The plastic cap on a robot's wrist joint has to keep out dust and splashes, and this seal lies between cap and housing.
- Housing rim: a round barrel, Ø76 outside and Ø70.5 to Ø71.8 inside, cut off at 20° to square.
- Cap: screwed down on hard stops that leave 2 mm above the rim, measured square to it. Its skirt surrounds the seal. The skirt's inside is drafted: it is flush with the barrel's skin at the rim's highest point, 0.4 mm outside it at the sides and 0.8 mm at the lowest point.
- Threaded posts inside the barrel reach out to a radius of 34 mm, and the seal must clear them.
- The cap comes off for service and goes back on with the same seal.
- The cap is thin plastic, so the seal must close with little force.
- 12,000 a year.

A barrel cut at 20° has an oval rim, so the ring is an ellipse: 80.5 by 75.6 mm outside. A round ring of 75.6 mm would be 4.9 mm short on the long axis.

Soft closed-cell foam seals with little force, doesn't soak up water and recovers when the cap comes off. It is cut from flat sheet with a steel-rule die, which is cheap for a plain outline.

The sheet is 3 mm thick and the gap is 2 mm, so it is squeezed by a third. At mid-thickness the outer edge lies 0.2 mm inside the barrel's skin and clear of the skirt. The ring is 3.2 mm wide at its sides and 3.4 mm at its ends. That covers the rim, which is 2 to 3 mm wide, with a little over on the inside, and still clears the posts by about 0.3 mm at the tightest place.

The model, in CadQuery:

```python
"""Small cap gasket."""

from math import cos, radians
import cadquery as cq

GASKET = 3
GASKET_WIDTH = 3.2


class Small:
    """The three wrist joints."""
    r = 38
    slant = 20


def gasket_radii(j):
    """Half axes of the gasket's outer and inner edge."""
    return [(r / cos(radians(j.slant)), r) for r in (j.r - 0.2, j.r - 0.2 - GASKET_WIDTH)]


j = Small

outer, inner = gasket_radii(j)
result = cq.Workplane("XY").ellipse(*outer).ellipse(*inner).extrude(GASKET)
```
